Front half of a waist belt for an android that bows. It moves with the chest and hides the gap over the pelvis. The origin is the middle of the bowing axis, with the front negative y.

It hangs on two chest plates with outer faces at x = ±59 mm. Each has M3 threads at y = -30 and -18, 54 mm up. Behind the belt lies the midriff shell, from 34 mm up in front and only from 68 mm up behind y = -40. Its corners are at x = ±44, y = -96, then ±76, -68 and ±90, -24.

The pelvis stays put when the chest bows 20°. Its rim is 14 mm below the axis, or 26 mm at the bottom of a notch in the middle, and its front face reaches y = -86. The chest also turns 30° to either side on it, and the pelvis then reaches y = -89. The belt must not touch it. A rear half follows from y = 5.7.

It should look pale and faceted. There is no load but a hand's touch. Build 50 a year, for indoor use.

The bow decides how far forward the belt stands. Its flat front is at y = -103 with a 3 mm wall, and its lower edge is 11 mm above the axis. At 20° the inside of that edge swings down to y = -98, about 12 mm ahead of the pelvis, or 9 mm with the chest turned 30° as well. The same front leaves 4 mm to the midriff.

It is a faceted band of sintered PA12, painted. In the middle it is only 27 mm high; toward the sides it climbs, to reach its fixings. Four 9 mm bosses run straight from the wall to the chest plates, so the band needs no frame of its own. Each has a 3.4 mm hole through its last 4 mm and a 6 mm way for screw head and driver from outside.

The half ends at y = 4.3, which leaves a 1.4 mm seam. Three small holes and two slots on each side are decoration.

The print alone hides only the top of the gap. With the chest upright, 25 mm stay open between its edge and the pelvis's rim in front, 37 mm at the notch in the middle, and about 50 mm at the sides. A strip of soft black fabric covers them, glued to the lowest 8 mm of the wall's inside and hanging to 35 mm below the axis, 21 mm past the rim and 9 mm past the bottom of the notch. A stiff wall as deep as that would swing in to y = -82 in the bow and strike the pelvis; the fabric gives way where it brushes against it.

The fabric doesn't keep a finger out, and one in that opening is caught when the chest bows: the waist's drive, with its peak of 80 N m, presses with about 800 N at a lever of 0.1 m. Nobody may touch the waist while its drive is on. A yellow label of 80 x 20 mm says so, with the sign for crushed hands; it is stuck on the belt's flat front, which is 100 mm wide.

CAD program (CadQuery, mm):

```python
"""Belt front. The middle of the bowing axis is at x = 0, y = 0, z = 1160.
The fabric strip inside its lower edge and the warning label on its flat front are left off."""

import math
import cadquery as cq

SEAM = 1.4
BOSS, HEAD_ROOM = 9, 6  # boss diameter, counterbore
CLEAR = 3.4
CHEST_IN, CHEST_T = 51, 8  # inner face and thickness of the side plates
CHEST_OUT = CHEST_IN + CHEST_T
LUG_T = 4
BELT_SCREWS = [(-30, 1214), (-18, 1214)]  # y, z
BELT_PLAN = [(0, -103), (50, -103), (86, -72), (104, -20), (104, 30), (70, 82), (0, 86)]
BELT_EDGE = [(0, 1171), (52, 1171), (88, 1191), (110, 1202), (110, 1236), (80, 1231), (51, 1198), (0, 1198)]
BELT_HOLES, BELT_SLOTS = [(77, 1221), (82, 1224), (82, 1217)], [([(-48, 1225), (-37, 1226)], 6), ([(-12, 1225), (-2, 1225)], 2.5)]  # x, z; y, z and width


def both_sides(half):
    """An outline from its right half."""
    return half + [(-u, v) for u, v in reversed(half) if u]


def side_rods(x, diameter, length):
    """Rods on the screw axes, running outwards from x on both sides."""
    return (
        cq.Workplane("YZ", origin=(x, 0, 0))
        .pushPoints(BELT_SCREWS)
        .circle(diameter / 2)
        .extrude(length)
        .mirror("YZ", union=True)
    )


# A faceted wall round the waist, cut to the outline of its front
plan = cq.Workplane("XY", origin=(0, 0, 1160)).polyline(both_sides(BELT_PLAN)).close()
outer = plan.extrude(80)
room = (
    cq.Workplane("XY", origin=(0, 0, 1160))
    .polyline(both_sides(BELT_PLAN))
    .close()
    .offset2D(-3, "intersection")
    .extrude(80)
)
edge = (
    cq.Workplane("XZ", origin=(0, 5 - SEAM / 2, 0))
    .polyline(both_sides(BELT_EDGE))
    .close()
    .extrude(200)
)
belt = outer.cut(room).intersect(edge)

# Bosses on its inside, with counterbored screw holes
belt = belt.union(side_rods(CHEST_OUT, BOSS, 80).intersect(outer))
belt = belt.cut(side_rods(CHEST_OUT - 1, CLEAR, LUG_T + 1))
belt = belt.cut(side_rods(CHEST_OUT + LUG_T, HEAD_ROOM, 146))

# Holes through the front
belt = belt.cut(
    cq.Workplane("XZ", origin=(0, -60, 0))
    .pushPoints(BELT_HOLES + [(-x, z) for x, z in BELT_HOLES])
    .circle(2.2 / 2)
    .extrude(60)
)

# Slots through both sides
for ((y1, z1), (y2, z2)), width in BELT_SLOTS:
    belt = belt.cut(
        cq.Workplane("YZ")
        .center((y1 + y2) / 2, (z1 + z2) / 2)
        .slot2D(math.hypot(y2 - y1, z2 - z1) + width, width, math.degrees(math.atan2(z2 - z1, y2 - y1)))
        .extrude(120, both=True)
    )

result = belt
```
